A worm drive moves and holds the joints of a rescue robot, with no brake, so the worm must not be driven backwards by its bronze wheel at a friction of 0.10 or more. The wheel is module 2 with 50 or 40 teeth, cut for a right-hand, single-start worm of 26 mm pitch diameter. Measured along the worm's axis from its middle, the point nearest to the wheel's axis, two 17 × 35 × 10 angular contact bearings sit between 27 and 37 mm on each side, in a housing bored 35 mm right through. From one end a 12 mm motor shaft reaches to 11 mm from the middle, and a 4 × 20 mm spring pin crosses it at 22 mm. The motor gives 5.5 N·m, twice that at the peak; a shock on the joint pushes the worm endways with 3.4 kN. It runs in grease. The yearly need is 12.

One start at module 2 on 26 mm gives a lead angle of 4.4°. Its tangent is 0.077, below the least friction of 0.10, so the wheel cannot turn the worm.

The thread slides under load all its life. I cut it in 42CrMo4, harden it by induction and polish it. Thread, bore and one journal are turned in one chucking, so that they run true to each other, and the journals are ground after hardening.

The thread is 34 mm long with bevelled ends, and its 30 mm outside diameter passes through the housing's bore. Beyond it a 20.5 mm neck, just below the 21 mm root, lets the tool run out. The neck also gives each bearing a 1.75 mm shoulder against the thrust, and the cross pin's hole lies in it, clear of thread and journal. The 12.05 mm bore is 28 mm deep, 2 mm more than the shaft needs, and leaves about 4.5 mm of steel under the root.

The model, in CadQuery:

```python
"""Worm."""

import math
import cadquery as cq

EDGE = 0.5
SLIP = 0.05

B7003_BORE = 17
B7003_WIDTH = 10
MODULE = 2
WORM_PITCH_D = 26
WORM_THREAD = 34
WORM_BEVEL = 3
WORM_NECK = 20.5
WORM_SEAT = 27
WORM_PIN_Z = 22  # an ISO 8752 spring pin goes through worm and motor shaft
LEAD_ANGLE = math.degrees(math.asin(MODULE / WORM_PITCH_D))
WORM_LEAD = math.pi * MODULE / math.cos(math.radians(LEAD_ANGLE))
WORM_END = WORM_SEAT + B7003_WIDTH
HOUSING_L = 80
RING_T = 3
MOTOR_Z = HOUSING_L / 2 + RING_T
MOTOR_SHAFT = 12
MOTOR_SHAFT_L = 32
SPRING_PIN_D = 4  # nominal diameter: that of the drilled hole


def half_section(*corners):
    """Half section of a turned piece; corners are (diameter, z)."""
    return cq.Workplane("XZ").polyline([(d / 2, z) for d, z in corners]).close()


def thread_gap(diameter):
    """Width of the worm's groove at a diameter."""
    return WORM_LEAD / 2 + (diameter - WORM_PITCH_D) * math.tan(math.radians(20))


WORM_BORE_L = WORM_END - MOTOR_Z + MOTOR_SHAFT_L + 2
WORM_ROOT, WORM_TIP = WORM_PITCH_D - 2.5 * MODULE, WORM_PITCH_D + 2 * MODULE
WORM_PIN_AT = cq.Plane(origin=(0, 0, WORM_PIN_Z), xDir=(0, 0, 1), normal=(0, 1, 0))  # the pin's slot lies in the line of its load


def worm_blank():
    """Half section before the thread is cut."""
    half = [(WORM_TIP, WORM_THREAD / 2 - WORM_BEVEL), (WORM_NECK, WORM_THREAD / 2), (WORM_NECK, WORM_SEAT), (B7003_BORE, WORM_SEAT), (B7003_BORE, WORM_END - EDGE),
            (B7003_BORE - 2 * EDGE, WORM_END), (0, WORM_END)]
    return [(d, -z) for d, z in reversed(half)] + half


def make_worm():
    over = WORM_TIP + 1
    helix = cq.Wire.makeHelix(WORM_LEAD, WORM_LEAD, WORM_PITCH_D / 2)
    turn = half_section(
        *[(d, s * thread_gap(d) / 2) for d, s in ((WORM_ROOT, -1), (over, -1), (over, 1), (WORM_ROOT, 1))]
    ).sweep(cq.Workplane(obj=helix), isFrenet=True)

    worm = half_section(*worm_blank()).revolve(360, (0, 0, 0), (0, 1, 0))
    for k in range(-4, 4):
        worm = worm.cut(turn.translate((0, 0, k * WORM_LEAD)))

    bore = cq.Workplane("XY", origin=(0, 0, WORM_END)).circle((MOTOR_SHAFT + SLIP) / 2).extrude(-WORM_BORE_L)
    pin_hole = cq.Workplane(WORM_PIN_AT).circle(SPRING_PIN_D / 2).extrude(WORM_TIP, both=True)
    return worm.cut(bore).cut(pin_hole)


result = make_worm()
```
